- Side plate of a robot's thigh, on the knee's output side. It ties the knee bearing to the thigh.
- Datum: hip centre, x along the thigh, z up, mm.
- Knee at x = 300: the bearing's fixed ring, 70 across, lies on the plate, with eight M3 screws on a 64 circle, the first toward the motor. They run on through the ring into the gear's housing, which stands on the thigh's other side plate, 48 away. The bearing's inner ring, 50 across, turns and drives the shank through the plate.
- The knee motor, 30 across, passes through at (235.4, 3.4), and slides 2 each way toward the knee.
- End plate at x = 153.5: M3 screws at z ±22, and a screw head 5.5 across, 3 high, at z = 0.
- Cross pieces, M3: (171, ±12), (255, 24), (265, 24). Cable clip, M3: (241, 23). Home switch, M5 x 0.5: (260, −13).
- 100 N may push sideways on the foot, 396 below the knee.
- Twelve a year, for indoor use.

A side push on the foot tilts the knee bearing with 40 N m. Spread over eight screws on a 64 mm circle, the worst one pulls with 4 x 40 / (8 x 0.064) = 312 N, which an M3 screw holds easily. The plate doesn't bear the tilt alone: the gear's housing ties it to the other side plate, and with 53 mm between their middles each plate gets 40 / 0.053 = 755 N in its own plane. If all of that acts across the thigh, it bends the plate with 755 x 0.124 = 94 N m at the far end of the window. That makes about 50 MPa, and the strips beside the window add as much again by their own bending. 7075 yields at about 500 MPa, so the bearing can be screwed straight to a 5 mm plate. The material is 7075, milled, with M3 threads in the edge for the end plate.

The knee end is a disc of 35.5 mm radius with a 52 mm hole. That leaves 1 mm all round the turning ring, and 4.3 mm of metal between the hole and the screws.

The motor is longer than the thigh is wide, so it gets an opening of its own: 31 mm wide and 35 mm long, which lets it slide for belt tension. Above it a strip of 9 mm remains, and below it one of about 14 mm. A 36 x 28 mm window nearer the hip lightens the plate, and a small round notch in the end clears the screw head.

CAD program (FreeCAD, mm):

```python
"""Thigh far plate. x runs along the thigh from the hip centre, y is up (the brief's z), and the thickness runs along z from 0."""

import math
import FreeCAD as App
import Part
from FreeCAD import Vector

THIGH = 300
PITCH = {3: 0.5, 4: 0.7, 5: 0.8, 6: 1, 8: 1.25}  # ISO 261, coarse
CLEAR = {3: 3.4, 4: 4.5, 5: 5.5, 6: 6.6}  # ISO 273, medium
PLATE, BLOCK = 5, 8  # thickness of this plate, and of the cross plate on the pitch drive's output
RING_20 = {"circle": 64, "race": 50}
RING_W = 16
RING_PROUD = 0.5
SIZE_17 = {"cover": 6, "cup": 20, "stand_off": 2}
SIZE_20 = {"d": 70, "screws": 8, "ring": RING_20}
MOTOR_D = 30
TENSION = 2  # a motor slides so far each way
BELT_PITCH = 3
TEETH_Z = 9
TEETH_W = 7
BELT_Z = TEETH_Z + TEETH_W / 2


class Stage:
    """A belt stage: the teeth of its pulleys, and the stock length of its belt."""

    def __init__(self, small, large, length):
        self.small, self.large, self.length = small, large, length

    @property
    def centres(self):
        free, step = 2 * self.length - BELT_PITCH * (self.small + self.large), BELT_PITCH * (self.large - self.small) / math.pi
        return round((free + math.sqrt(free ** 2 - 8 * step ** 2)) / 8, 1)


KNEE_BELT = Stage(16, 56, 243)
SENSOR_D = 5
CROSS_X = 96
KNEE_SENSOR = (260, -13)
THIGH_LOW = -26
THIGH_TOP = 28
THIGH_END_SCREW = 22
MOTOR_PLATE_SCREW = 12
KNEE_MOTOR_TILT = 3  # degrees above the thigh's axis
BARS, BAR = (255, 265), 8
THIGH_WINDOW = (194, 0, 36, 28)
KNEE_CLIP = (241, 23)
spline_face = lambda g: -g["cover"]
cup_face = lambda g: spline_face(g) - g["cup"]  # the output bearing begins here
ring_end = lambda g: cup_face(g) - RING_W
output_face = lambda g: ring_end(g) - RING_PROUD
link_face = lambda g: output_face(g) - g["stand_off"]
BULKHEAD_X = CROSS_X + BLOCK - link_face(SIZE_17)
THIGH_START, PITCH_MOTOR_X = BULKHEAD_X + PLATE, BULKHEAD_X + 2 * BELT_Z
X = Vector(1, 0, 0)
Z = Vector(0, 0, 1)


def polar(r, angle, x=0, y=0):
    return x + r * math.cos(math.radians(angle)), y + r * math.sin(math.radians(angle))


def ring_of(d, count, start=0, x=0, y=0):
    return [polar(d / 2, start + 360 * k / count, x, y) for k in range(count)]


def at_z(points, z):
    return [(x, y, z) for x, y in points]


def ring_holes(g, turn=0, x=0, y=0):
    return ring_of(g["ring"]["circle"], g["screws"], turn, x, y)


def drill(shape, points, d, depth, along=-Z):
    """Holes from these points."""
    return shape.cut([Part.makeCylinder(d / 2, depth, Vector(*p), along) for p in points])


def tap_blind(shape, points, m, depth, along):
    """Blind threads, with three pitches of core hole under them."""
    shape = drill(shape, points, m, depth, along)
    return drill(shape, points, m - PITCH[m], depth + 3 * PITCH[m], along)


def wrap_circles(circles):
    """A face whose edge runs anticlockwise round circles (x, y, r); r = 0 is a corner, and a negative r a hollow."""
    runs = []
    for a, b in zip(circles, circles[1:] + circles[:1]):
        heading = math.degrees(math.atan2(b[1] - a[1], b[0] - a[0]) - math.asin((b[2] - a[2]) / math.hypot(b[0] - a[0], b[1] - a[1])))
        start = Vector(*polar(a[2], heading - 90, a[0], a[1]), 0)
        end = Vector(*polar(b[2], heading - 90, b[0], b[1]), 0)
        runs.append((start, end, heading))
    edges = []
    for (x, y, r), before, run in zip(circles, runs[-1:] + runs, runs):
        if r:
            turn = (run[2] - before[2]) % 360
            if r < 0:
                turn -= 360
            middle = Vector(*polar(r, before[2] - 90 + turn / 2, x, y), 0)
            edges.append(Part.Arc(before[1], middle, run[0]).toShape())
        edges.append(Part.LineSegment(run[0], run[1]).toShape())
    return Part.Face(Part.Wire(edges))


def window(x, y, length, width, radius):
    """A rectangle with rounded corners."""
    u, v = length / 2 - radius, width / 2 - radius
    return wrap_circles([(x - u, y - v, radius), (x + u, y - v, radius), (x + u, y + v, radius), (x - u, y + v, radius)])


THIGH_SIDE_SCREWS = [(PITCH_MOTOR_X - PLATE / 2, s * MOTOR_PLATE_SCREW) for s in (-1, 1)] + [(x, THIGH_TOP - BAR / 2) for x in BARS]
KNEE_TURN = 180 - KNEE_MOTOR_TILT
KNEE_MOTOR = polar(KNEE_BELT.centres, KNEE_TURN, THIGH)
KNEE_RING_SCREWS = ring_holes(SIZE_20, KNEE_TURN, THIGH)


def thigh_outline():
    r = SIZE_20["d"] / 2 + 0.5
    outline = wrap_circles([(THIGH_START, THIGH_TOP, 0), (THIGH_START, THIGH_LOW, 0), (THIGH - 36, THIGH_LOW - 20, -20), (THIGH, 0, r), (THIGH - 30, THIGH_TOP + 20, -20)])
    return outline.extrude(Z * PLATE).cut([
        Part.makeCylinder(5, PLATE, Vector(THIGH_START, 0, 0)),  # clears a screw head of the pitch drive
        window(*THIGH_WINDOW, 8).extrude(Z * PLATE),
    ])


def thigh_plate_holes(shape):
    shape = drill(shape, at_z(THIGH_SIDE_SCREWS, PLATE), CLEAR[3], PLATE)
    return tap_blind(shape, [(THIGH_START, s * THIGH_END_SCREW, PLATE / 2) for s in (-1, 1)], 3, 8, X)


motor_slot = wrap_circles([(*polar(s * TENSION, KNEE_TURN, *KNEE_MOTOR), (MOTOR_D + 1) / 2) for s in (-1, 1)])
plate = thigh_outline().cut([
    motor_slot.extrude(Z * PLATE),
    Part.makeCylinder(RING_20["race"] / 2 + 1, PLATE, Vector(THIGH, 0, 0)),
])
plate = drill(plate, at_z(KNEE_RING_SCREWS, PLATE), CLEAR[3], PLATE)
plate = drill(plate, [(*KNEE_CLIP, PLATE)], 3, PLATE)
plate = drill(plate, at_z([KNEE_SENSOR], PLATE), SENSOR_D, PLATE)
plate = thigh_plate_holes(plate)

result = plate
Part.show(result)
```
